A field rover has a large lid on its deck. This piece keeps blown sand and showers (IP54) out of the joint.

Datum: middle of the opening's front edge, x across, y rearward.
- Opening in the deck: 674 wide, 1,528 long, corner radius 20.
- The lid is 1.5 mm sheet. It laps the deck by 20 mm at the front and sides; at the rear the deck itself ends 20 mm behind the opening.
- M5 screws: at x = ±347, every 100 mm from y = 40 to 1,440; and at x = 0, ±110, ±220, ±330 on y = −10 and y = 1,538.
- Round each screw a loose spacer, 10 mm across and 2 mm high, sets the gap between deck and lid.
- The spacers must not get lost while the lid is off.
- The lid is opened often in the field.
- Needed: 2 a year.

The gap is fixed at 2 mm by the spacers, so thickness decides the squeeze. A 3 mm closed-cell foam is pressed by a third: enough to follow thin sheet between screws, and the cells don't soak up rain.

The outline is 714 × 1,568 mm and the inside follows the opening, which leaves a band 20 mm wide all round. It is laser-cut in one piece from sheet, so no joint can leak at the corners, and no cutting die is needed for two a year.

The 44 holes are 9.6 mm across, 0.4 less than the spacers. The foam grips each spacer and holds it while the lid is away. Beside each hole 5.2 mm of foam remains on either side, so the seal runs unbroken past the screws. One face is glued to the deck, so the foam stays out of the dirt when the lid is laid on the ground. Hands reaching in do brush over it there.

The part in CadQuery (millimetres):

```python
"""Hatch gasket, its glued face on z = 0. The origin lies 740 behind the brief's datum, the middle of the opening's front edge."""

import cadquery as cq

RAIL = 20
INNER_X = 347
FRAME_Y = 808
CROSS_Y = FRAME_Y - RAIL / 2
both = lambda *values: [s * v for v in values for s in (-1, 1)]
BAY_W = 2 * INNER_X - RAIL  # the opening's width
HATCH_FRONT, HATCH_GRIP = -740, 8  # the deck's opening, and how far the hatch stands out behind the box
HATCH_PITCH, HATCH_X = 100, (0, *both(110, 220, 330))  # close enough for the sheet to keep the gasket squeezed
HATCH_SCREWS = [(x, k * HATCH_PITCH) for x in both(INNER_X) for k in range(-7, 8)] + [(x, CROSS_Y) for x in HATCH_X]
HATCH_NUTS = [(x, HATCH_FRONT - RAIL / 2) for x in HATCH_X]  # the screws along the front edge, which go into clinch nuts in the deck
GASKET_T, GASKET_GRIP, HATCH_SPACER = 3, 0.2, (5.3, 10, 2)  # a spacer round each screw stops the squeeze at a third; the gasket grips it while the hatch is off


def hatch_opening(thickness):
    return (
        cq.Workplane("XY", origin=(0, HATCH_FRONT, 0))
        .box(BAY_W, FRAME_Y - RAIL - HATCH_FRONT, thickness, centered=(True, False, False))
        .edges("|Z")
        .fillet(RAIL)
    )


HATCH_L = FRAME_Y + HATCH_GRIP - HATCH_FRONT + RAIL
HATCH_Y = FRAME_Y + HATCH_GRIP - HATCH_L / 2

screw_holes = (
    cq.Workplane("XY")
    .pushPoints(HATCH_SCREWS + HATCH_NUTS)
    .circle(HATCH_SPACER[1] / 2 - GASKET_GRIP)
    .extrude(GASKET_T)
)

gasket = (
    cq.Workplane("XY", origin=(0, HATCH_Y - HATCH_GRIP / 2, 0))
    .box(BAY_W + 2 * RAIL, HATCH_L - HATCH_GRIP, GASKET_T, centered=(True, True, False))
    .edges("|Z")
    .fillet(8)
    .cut(hatch_opening(GASKET_T))
    .cut(screw_holes)
)

result = gasket
```
